To level an underwater vehicle, the crew moves small weights between its front and rear. Each end has a station on either side, and the stations are 344 apart lengthwise. A station is a rail 21 high, its edges rounded by 3 so that 15 is flat, with two M4 screws 36 apart, and takes up to six weights in a stack. The vehicle weighs 219 N and its centre of mass lies 20 under its centre of buoyancy. Moving one weight from end to end should tilt it by more than 1° but less than 1.5°. The weights live in sea water and are handled with cold, wet fingers. Twelve go with each vehicle: 720 a year.

Levelling stiffness is 219 N × 0.020 m = 4.4 N m per radian. A tilt of 1° to 1.5° over 344 mm therefore asks for 0.22 to 0.33 N in water.

Stainless steel 316 is dense, so the weight stays small, and it does not rust away in sea water. It can pit where plates lie face to face, so the stacks are taken apart now and then and rinsed in fresh water. A plate 60 × 18 × 4 has 4.1 cm³ and weighs 33 g, or 29 g in water. That is 0.28 N, and one move tilts the vehicle 1.3°.

The width of 18 stays within the 21 mm rail and bears on its 15 mm flat. Two 4.5 holes, 36 apart, pass the screws, and the plate is symmetrical, so it fits any station either way round. At 4 thick, a full stack of six is 24 high. A flat outline with two holes is a plain laser cut, and the corners have a 4 mm radius for the fingers. The laser leaves sharp edges with a burr that can cut a cold, wet finger, so the edges of both faces are broken by 0.3 all round, at the holes too, by tumbling or with a file and a countersink, before the plates are handed out.

The part in OpenSCAD (millimetres):

```openscad
// Pitch plate.

$fn = 96;

CLEAR = 4.5;  // M4
PITCH_PLATE = [60, 18, 4];
PITCH_SCREW_X = 18;
PLATE_EDGE = 0.3;  // broken all round, at the holes too: the laser's burr can cut a wet finger
CORNER_R = 4;
eps = 0.01;

module corner_post(h) {
    translate([0, 0, PLATE_EDGE])
        cylinder(r = CORNER_R, h = h - 2 * PLATE_EDGE);
    cylinder(r = CORNER_R - PLATE_EDGE, h = h);
}

module screw_hole(d, h) {
    r = d / 2;
    flare = r + PLATE_EDGE + eps;
    rotate_extrude()
        polygon([
            [0, -eps],
            [flare, -eps],
            [r, PLATE_EDGE],
            [r, h - PLATE_EDGE],
            [flare, h + eps],
            [0, h + eps]
        ]);
}

module trim_plate(size, screw_x, screw_clear) {
    difference() {
        hull()
            for (x = [-1, 1], y = [-1, 1])
                translate([x * (size.x / 2 - CORNER_R), y * (size.y / 2 - CORNER_R), 0])
                    corner_post(size.z);
        for (x = [-screw_x, screw_x])
            translate([x, 0, 0])
                screw_hole(screw_clear, size.z);
    }
}

trim_plate(PITCH_PLATE, PITCH_SCREW_X, CLEAR);
```
